Behind a fibre plug's cable gripper sits a hinged cover, which keeps the gripper in and takes the cable's pull of 45 N. It must open past a right angle by thumb, and stay shut under load.

Lengths run rearward from the pivot, heights from the plug's axis, in mm. The rear body is 7.6 wide and its back stands 2.65 high. Its two pivot pins are 2.4 in diameter, 9.0 across their ends and 1.1 above the axis. Their upper sides slope, to spread the ears that snap over them. Ahead of the pivot the body is 8.9 wide, hollowed at both sides to a radius of 2.75 round the pivot and from there open to the top, with a front wall that leans 22 degrees forward, so that ears can swing there. Its latch lugs are 2.9 long and 0.5 high, centred at 11.25 and standing 1.9 to 2.9 below the axis. The gripper's rear face is at 14.4; it is 5.8 wide and reaches from 2.6 below the axis to 2.3 above. The cable leaves along the axis, 2.0 wide and 3.0 high.

Plugs sit side by side, so 10.5 is the greatest width. Service is from -40 to +85 C. Make 2,000,000 a year.

The cover has to spring over its pins and latches and then carry 45 N, so I choose moulded acetal with 0.8 mm side walls. That makes it 9.4 mm wide. The back stops 3.8 mm short of the pivot, which leaves the ears free to spread the 0.6 mm a side that the pins ask for.

The pull runs through the ears. Each has about 1.9 mm2 beside its 2.6 mm hole, so 22.5 N gives 12 MPa. Two cams on the 1.2 mm end wall overlap the gripper by 0.1 mm and take up the play. They bear no lower than 1.0 mm below the axis, 2.1 mm from the pivot's line, so the pull opens the latches with 45 x 2.1 / 11.25 = 8.4 N at most.

The latch slots are 1.1 x 3.3 mm. A notch in the end wall passes the cable and widens toward the open side, so the cover swings over it. The core forms the inside and the notch; side slides form holes and slots.

CAD program (CadQuery, mm):

```python
"""Cover. X runs up from the plug's axis and Z forward from the pivot, so lengths rearward are negative Z."""

import cadquery as cq
from math import radians, tan

DRAFT, PLAY, WALL, EDGE = 0.5, 0.1, 0.8, 0.15  # play is a side
MARK = 0.1
SLOPE = tan(radians(DRAFT))
PLUG_X = 7.3
CABLE_W = 2.0
CABLE_H = 3.0
PIVOT_Z = 15.9
GRIPPER_W = 5.8
PIVOT_X = 1.1
PIN_D = 2.4
COVER_Y, COVER_R, COVER_END, COVER_TOP, FIELD, FIELD_Z = 9.4, 0.65, 1.2, -3.8, 5.3, -9.5
LATCH_X, LATCH_Z, LATCH_W, LATCH_L = -2.3, -11.25, 1.1, 3.3
CAM_X = -1.0
CAM_W = 1.2
EAR_R, WEB_X = PLUG_X / 2 - PIVOT_X, PLUG_X / 2 - WALL - MARK
BODY_Y = GRIPPER_W + 2 * (PLAY + WALL)
BODY_END = COVER_END + 3 * PLAY - PIVOT_Z


def cover_room():
    width, more = BODY_Y + 2 * PLAY, PLUG_X * SLOPE
    room = (
        cq.Workplane("YZ", origin=(WEB_X, 0, 0))
        .moveTo(0, COVER_END)
        .rect(width, 2 * PIVOT_Z)
        .workplane(offset=-PLUG_X)
        .moveTo(0, COVER_END - more)
        .rect(width + 2 * more, 2 * PIVOT_Z)
        .loft(ruled=True)
    )
    room = room.union(
        cq.Workplane("XY", origin=(WEB_X, 0, COVER_TOP))
        .box(PLUG_X - WEB_X, width, PIVOT_Z - COVER_TOP, centered=(False, True, False))
    )
    foot, crest = COVER_END - PIVOT_Z - PLAY, BODY_END + PLAY
    for way in (1, -1):  # two cams on the end wall push the gripper home and take up the pivot's play
        cam = (
            cq.Workplane("XZ", origin=(0, way * (GRIPPER_W / 2 - 2 * PLAY - CAM_W / 2), 0))
            .polyline([(-PLUG_X / 2, foot), (WEB_X, foot), (WEB_X, crest), (CAM_X, crest)])
            .close()
            .extrude(CAM_W / 2, both=True)
        )
        room = room.cut(cam)
    return room


def cable_notch():  # in the end wall that stands behind the gripper
    x, y = CABLE_H / 2 + 2 * PLAY, CABLE_W / 2 + PLAY
    return (
        cq.Workplane("XY", origin=(0, 0, -PIVOT_Z))
        .polyline([(x, y), (-PLUG_X, y + 2 * PLAY), (-PLUG_X, -y - 2 * PLAY), (x, -y)])
        .close()
        .extrude(2 * COVER_END)
    )


top = PLUG_X / 2
cover = (
    cq.Workplane("XZ")
    .polyline([(-top, -PIVOT_Z), (top, PLUG_X * SLOPE - PIVOT_Z), (top, EAR_R), (-top, EAR_R)])
    .close()
    .extrude(COVER_Y / 2, both=True)
    # the edges of the web and the sides of the end, by their centres
    .edges(cq.selectors.BoxSelector((-top / 2, -COVER_Y, -2 * PIVOT_Z), (2 * top, COVER_Y, 0)))
    .fillet(COVER_R)
)

# side view: ears, pivot holes and latch slots
side = (
    cq.Workplane("XZ")
    .moveTo(-top, -PIVOT_Z)
    .lineTo(top, -PIVOT_Z)
    .lineTo(top, 0)
    .threePointArc((PIVOT_X, EAR_R), (PIVOT_X - EAR_R, 0))
    .lineTo(PIVOT_X - EAR_R, -2 * PLAY)
    .lineTo(2 * EDGE - top, -2 * PLAY)
    .lineTo(-top, -2 * (PLAY + EDGE))
    .close()
    .moveTo(PIVOT_X, 0)
    .circle(PIN_D / 2 + PLAY)
    .moveTo(LATCH_X, LATCH_Z)
    .rect(LATCH_W, LATCH_L)
    .extrude(COVER_Y, both=True)
)
cover = cover.intersect(side).cut(cover_room()).cut(cable_notch())

field = (
    cq.Workplane("YZ", origin=(top, 0, FIELD_Z))
    .rect(FIELD, FIELD)
    .extrude(-MARK)
    .edges("|X")
    .fillet(0.3)
)

result = cover.cut(field)
```
